This part lets a robot's foot pitch and roll under its shin. The two axes cross at one point, the datum.

- Pitch axis, left to right: two pins of 7.98 mm, from 10.5 to 30.5 mm on each side. They turn in the shin's bushes, whose flange faces are 45 mm apart.
- Roll axis, fore and aft: one 7.98 mm pin right through, which turns in the foot's bushes. Their flange faces are 16.1 mm apart.
- All pins are held in this part and turn with it.
- Below: a flat saddle on the foot, 13 mm under the axes and 33 mm wide. The foot rolls 15° each way in use, and this part must stop it at 17°.
- Above: a keel on the shin, 16 mm over the axes. The foot pitches 45° toe up and 30° toe down in use, and this part pitches with it.
- Load: up to 5.1 kN between shin and foot, along the shin (2 x 2.2 kN from the control rods, the controller's limit, which both can reach at full toe-up, plus a 680 N landing).
- 100 a year.

Both axes have to meet, and the bush flanges leave a space of 45 x 16.1 mm. I fill it with a block 44.9 mm long and 16 mm thick, milled from 42CrMo4.

Two reamed 7.95 mm bores cross in it. The pins press in with 0.03 mm, which in steel grips more than twice as hard as in aluminium.

The arms are 15 mm high and the middle 20 mm, because the roll bore weakens it. With 2.54 kN on each pitch pin, 26 mm out, the middle bends with 66 Nm. At full toe-up that load slants at 45° through the cross and bends it fore and aft too; the 6 mm left above and below the bore then see about 47 + 91 = 138 MPa, which 42CrMo4 bears easily.

The underside slopes at 17° on each side. At the end of the roll that slope lies flat on the saddle, so the stop is a face and not an edge. The top lies 6 mm under the keel with the foot flat; as the foot pitches, its front and rear edges come within 3.2 mm.

CAD program (CadQuery, mm):

```python
"""Ankle cross."""

import math
import cadquery as cq

PRESS = 0.03
FORK_HALF = 23.5
CROSS_T = 16
BUSH_FLANGE = (15, 1)
PITCH_PIN_D = 7.98  # 8 f7 for the bushes; the roll pin too
ANKLE_ROLL = 15
OVERRUN = 2
SADDLE_DROP = 13
CROSS_HALF = FORK_HALF - BUSH_FLANGE[1] - 0.05
CROSS_OUTLINE = [(6, 10), (13, 7.5), (CROSS_HALF, 7.5)]
CROSS_FILLET = 8


def both_sides(half):
    """The corners of one half, and those of its mirror image."""
    return [*half, *[(-x, z) for x, z in reversed(half)]]


def make_ankle_cross():
    """Each side of its underside lies flat on the foot's saddle at one end of the roll."""
    tilt, boss, arm = math.radians(ANKLE_ROLL + OVERRUN), CROSS_OUTLINE[0][1], CROSS_OUTLINE[-1][1]
    stop = [((SADDLE_DROP - drop * math.cos(tilt)) / math.sin(tilt), -drop) for drop in (arm, boss)]
    bore_r = (PITCH_PIN_D - PRESS) / 2
    return (
        cq.Workplane("XZ", origin=(0, CROSS_T / 2, 0))
        .polyline(both_sides([*CROSS_OUTLINE, (CROSS_HALF, -arm), *stop]))
        .close()
        .extrude(CROSS_T)
        .edges("|Y")
        .filter(lambda e: e.Center().z > 7 and abs(e.Center().x) < 14)
        .fillet(CROSS_FILLET)
        .cut(cq.Workplane("XZ").cylinder(CROSS_T + 2, bore_r))
        .cut(cq.Workplane("YZ").cylinder(2 * CROSS_HALF + 2, bore_r))
    )


result = make_ankle_cross()
```
